Two upright displays form one side wall of a simulator cabin. The rail above them ties the wall's posts together, carries the roof's edge and holds the strip that clamps the displays.

Datum: the rail's middle; x along the wall, z up.
- Corner posts, 60 mm square, end below it at z = -30; the cabin is 1,670 mm long overall, including 3 mm end plugs.
- A middle post, 40 mm wide, is welded to its outer face at x = 0, up to z = -15.
- Cross rails, 60 mm square, butt against its inner face at both ends.
- Roof sheet on top: M5 screws at x = ±260 and ±780.
- Clamp strip on the inner face: M5 screws at x = ±110, ±440 and ±720, at z = 16. A welded display stop takes that face below z = -10.
- Displays push sideways with 200 N at this edge.
- Roof and clamp come off for service. 12 a year.

With square posts and cross rails meeting it, the rail is the same section: S235 tube of 60 x 60 x 3 mm, sawn to 1,664 mm. The two end plugs bring it to 1,670 mm.

As a beam on the corner posts alone, 200 N at mid span gives 200 x 1,550 / 4 = 78 Nm. The section's 11,700 mm³ turns that into 7 MPa, so joining and screwing decide the wall, not strength.

A 3 mm wall holds fewer than four turns of M5, too few for screws that come out at service. Each of the ten places therefore gets a 7 mm hole, countersunk to 9 mm, for a blind rivet nut that lies flush under the sheet. Four are on top for the roof. Six are on the inner face, 16 mm above the middle and so clear of the display stop. They are drilled once the frame is welded, and powder coating follows.

CAD program (CadQuery, mm):

```python
"""Top rail."""

import cadquery as cq

RIVET_NUT_D = 7
RIVET_NUT_HEAD = 9
CAB_X0, CAB_X1 = -690, 980
CAB_L = CAB_X1 - CAB_X0
POST, POST_WALL, PLUG_T = 60, 3, 3
ROOF_SCREWS = (-780, -260, 260, 780)  # from each rail's middle
EDGE_SCREW_XS = (-720, -440, -110, 110, 440, 720)
EDGE_SCREW_DROP = 46

size, wall = (CAB_L - 2 * PLUG_T, POST, POST), POST_WALL

bore = (
    cq.Workplane("XY")
    .box(size[0], size[1] - 2 * wall, size[2] - 2 * wall)
    .edges("|X")
    .fillet(wall)
)
tube = cq.Workplane("XY").box(*size).edges("|X").fillet(2 * wall).cut(bore)

tube = (
    tube.faces(">Z")
    .workplane(origin=(0, 0, 0))
    .pushPoints([(x, 0) for x in ROOF_SCREWS])
    .cskHole(RIVET_NUT_D, RIVET_NUT_HEAD, 90, depth=wall)
)
tube = (
    tube.faces(">Y")
    .workplane(origin=(0, 0, 0))
    .pushPoints([(x, EDGE_SCREW_DROP - POST / 2) for x in EDGE_SCREW_XS])
    .cskHole(RIVET_NUT_D, RIVET_NUT_HEAD, 90, depth=wall)
)

result = tube
```
